- Supports one end of a steel bridge that carries a cart's screen. Two share the load.
- Datum: the top of a 30 mm square rail, where it meets the rear face of the front post.
- The bridge's underside slopes 27° down to the front. Its rear edge is 31 mm behind the datum and 112 mm up; its front edge is 26 mm in front and 82.9 mm up.
- The post, 30 mm square, rises 55 mm above the rail and stands under the bridge. Its end plug is 4 mm thick above the tube with a 13 mm stem. It is fitted after welding, lifted over the post's end from the side.
- Load: a 150 N push from any side at the screen's top, 309 mm above the rail.
- 240 a year, inside the cabinet.

The post is in the way of a straight support, so this one stands on the rail behind it and reaches forward over its top. Laser-cut 6 mm S235 makes that shape in one piece, welded at both ends.

The foot is 48 mm long and starts 6 mm behind the post, which leaves access for the weld. Over the post, the underside of the overhang is more than 73 mm above the rail. The plug's top, lifted 14 mm to free its stem, reaches 55 + 4 + 14 = 73 mm, so it just slides in.

Just below the overhang the plate is narrowest, about 33 mm. Half the push, 75 N at 236 mm, gives 18 N m there and about 16 MPa. Pushed sideways, the bridge ties both supports together; 75 N at its height of about 100 mm bends the 48 mm foot with 7.5 N m, or 26 MPa. Both are low for this steel.

The part in build123d (millimetres):

```python
"""Screen gusset: x runs rearward, y up from the rail's top, z through the plate; the brief's datum lies at x = -151.5, y = 0."""

import math
from types import SimpleNamespace
from build123d import *

def cos(degrees):
    return math.cos(math.radians(degrees))


CAB_D = 370
SKIN = 1.5
RIDGE_Z = 1105
RIDGE_FRONT = -45
FRONT_SLOPE = 27
HOOD_Y = CAB_D / 2 - SKIN
TUBE = 30
PANEL_NUT = SimpleNamespace(m=4, hole=6, head=0.5, deep=10, threaded=4.5, neck=4.7)  # blind rivet nuts with reduced heads
POST_Y = HOOD_Y - SKIN - PANEL_NUT.head - TUBE / 2
SHIM_T = 2
REAR_POST_TOP = 945
SIDE_RAIL_Y = TUBE / 2 - POST_Y
GUSSET_T = 6
SCREEN_HUMP = 26
SCREEN_LEAN = 36
SCREEN_AT = (0, -290, 1153)
PLATE_T = 4
STALK_PLATE_T, BRIDGE = 6, (300, 64, 5)  # the frame's bridge carries the stalk through the roof
FLIP = Rot(180, 0, 0)
FRONT_ROOF = Pos(0, RIDGE_FRONT, RIDGE_Z) * Rot(0, 0, 180) * Rot(-FRONT_SLOPE, 0, 0)
SCREEN = Pos(SCREEN_AT) * Rot(90 - SCREEN_LEAN, 0, 0)
STALK = SCREEN * Pos(0, 0, -SCREEN_HUMP - PLATE_T) * FLIP
STALK_MITRE = 90 - SCREEN_LEAN - FRONT_SLOPE
STALK_L = ((FRONT_ROOF.inverse() * STALK).position.Z - STALK_PLATE_T) / cos(STALK_MITRE)
STALK_DOWN = (FRONT_ROOF.inverse() * STALK * Pos(0, 0, STALK_L)).position.Y
STALK_FOOT = FRONT_ROOF * Pos(0, STALK_DOWN, 0)
BRIDGE_AT = STALK_FOOT * Pos(0, 0, -SKIN - SHIM_T - BRIDGE[2])

high, low = ((BRIDGE_AT * Pos(0, side * BRIDGE[1] / 2, 0)).position - Vector(0, 0, REAR_POST_TOP) for side in (-1, 1))
front = SIDE_RAIL_Y + 6
with BuildPart() as gusset:
    with BuildSketch():
        Polygon((front, 0), (front + 48, 0), (high.Y, high.Z), (low.Y, low.Z), (low.Y, low.Z - 6), (front, low.Z - 10), align=None)
    extrude(amount=GUSSET_T)

result = gusset.part
```
